- If the chain that lifts a boom carriage fails, a pawl on the carriage must catch on the column. Two of these strips, side by side and level, give it hold.
- The whole drop may be 20 mm at most.
- Datum: floor level, and the column's flat steel side.
- Pawl: three teeth at 10 mm pitch, flat below and sloped at 60 degrees above. Engaged, their edges stand 10.6 mm from the column's side; released, 18 mm. The lowest edge travels from 749 to 1963 mm above the floor.
- Room for both strips: a band 50 mm wide, between end stops at 544 and 2073 mm. The pawl's teeth cover only the front 25 mm of its width. A carriage bar passes 18 mm from the column's side.
- Peak load: 86 kN on the pair, an estimate still to be tested.
- Needed: 60 a year.

The rack must catch the pawl at any height, within a short drop, and bear the blow on small teeth.

- **Pitch 10 mm:** as on the pawl. Once that has swung in, the carriage falls one pitch at most before a tooth lands. A 20 mm pitch could use up the whole allowance.
- **Tooth form:** level on top, so the load does not push the pawl out. The 60 degree slope beneath lets the pawl ride out as the carriage is raised.
- **Depth:** teeth 5 mm deep on a 10 mm back. The pawl overlaps them by 4.4 mm, and the tips clear the passing bar by 3 mm.
- **Material:** each strip takes 43 kN. Three teeth, 12 mm thick, bear 43,000 / (3 x 12 x 4.4) = 271 N/mm². S235 would yield, S355 does not. Shear at the roots is 43,000 / (3 x 12 x 10) = 119 N/mm².
- **Length:** 128 teeth, 1280 mm, cover the pawl's travel.

The strip is laser cut from 12 mm plate, teeth included, and welded to the column.

The model, in CadQuery:

```python
"""Safety rack. Ratchet teeth with level tops, for the fall arrest. Two strips lie side by side, tooth on tooth.
The origin is at the strip's foot, on the column's side, 730 mm above the floor; z points up."""

import math
import cadquery as cq

ARREST_T = 12
RATCHET_PITCH = 10
RATCHET_TEETH = 128
RATCHET_FLANK = 60

root, tip = 10, 15
ramp = (tip - root) * math.tan(math.radians(RATCHET_FLANK))
teeth = [(x, k * RATCHET_PITCH + z) for k in range(RATCHET_TEETH) for x, z in ((root, 0), (tip, ramp), (tip, RATCHET_PITCH))]
rack = (
    cq.Workplane("XZ")
    .polyline([(0, 0), *teeth, (0, RATCHET_TEETH * RATCHET_PITCH)])
    .close()
    .extrude(ARREST_T / 2, both=True)
)

result = rack
```
